The customer fits his own motors to our drone, and this part is what he bolts them to. Each motor is 81 mm across, uses four M4 screws set crosswise on any circle from 28 to 44 mm, and needs a 15 mm hole for its shaft end. It lifts with up to 147 N.

The part drops into a plastic housing: a round seat 88.4 mm across and 1.5 mm deep, with threaded M3 inserts at (±27.5, ±27.5) from the motor axis, flush with the seat. The motor's screws come from below through openings on the 45° lines, centred 18 mm out. Three motor leads go down one at a time, 31 mm from the axis toward the body; their plugs are 7 mm thick.

Screw heads at the inserts must not touch the spinning motor. It gets sprayed and rinsed. 1,200 a year.

Different motors on one seat call for slots instead of holes. Four radial slots, 4.2 mm wide and 12.2 mm long, are centred 18 mm out on the 45° lines, so M4 screws reach every circle from 28 to 44 mm.

The disc is 6061-T6, 2.5 mm thick, milled and anodised. It stands 1 mm proud of the housing, so the motor clears the rim. At 88 mm across it has 0.2 mm of room all round. Countersunk holes at the four inserts keep the heads below the surface; each screw holds about 37 N at peak thrust. The 1.8 mm countersink leaves 0.7 mm of straight hole.

A 17 mm bore clears the shaft end. Lead windows of 10 x 14 mm pass the 7 mm plugs, and there is one on each side, so the disc also fits when turned by 180°. Two more windows, 13 x 10.5 mm, lie between them.

CAD program (build123d, mm):

```python
"""Motor disc."""

from build123d import *

M3_CLEAR = 3.2
M3_SINK = 6.8
PLATE = 2.5
DISC_R = 44
DISC_BORE = 17
DISC_SCREW = 27.5
MOTOR_SLOT = (18, 12.2, 4.2)  # centre radius, length, width: M4 on circles of 28 to 44
LEAD_WINDOW_X = 31
LEAD_WINDOW = (10, 14, 2)


def four(x, y):
    return [(x, y), (-x, y), (-x, -y), (x, -y)]


POD_BOSSES = four(DISC_SCREW, DISC_SCREW)

with BuildPart() as disc:
    with BuildSketch():
        Circle(DISC_R)
        Circle(DISC_BORE / 2, mode=Mode.SUBTRACT)
        with PolarLocations(MOTOR_SLOT[0], 4, 45):
            SlotOverall(*MOTOR_SLOT[1:], mode=Mode.SUBTRACT)
        with Locations((-LEAD_WINDOW_X, 0), (LEAD_WINDOW_X, 0)):
            RectangleRounded(*LEAD_WINDOW, mode=Mode.SUBTRACT)
        with Locations((0, -25), (0, 25)):
            RectangleRounded(13, 10.5, 3.5, mode=Mode.SUBTRACT)
    extrude(amount=PLATE)
    with Locations((0, 0, PLATE)), Locations(*POD_BOSSES):
        CounterSinkHole(M3_CLEAR / 2, M3_SINK / 2, counter_sink_angle=90)

result = disc.part
```
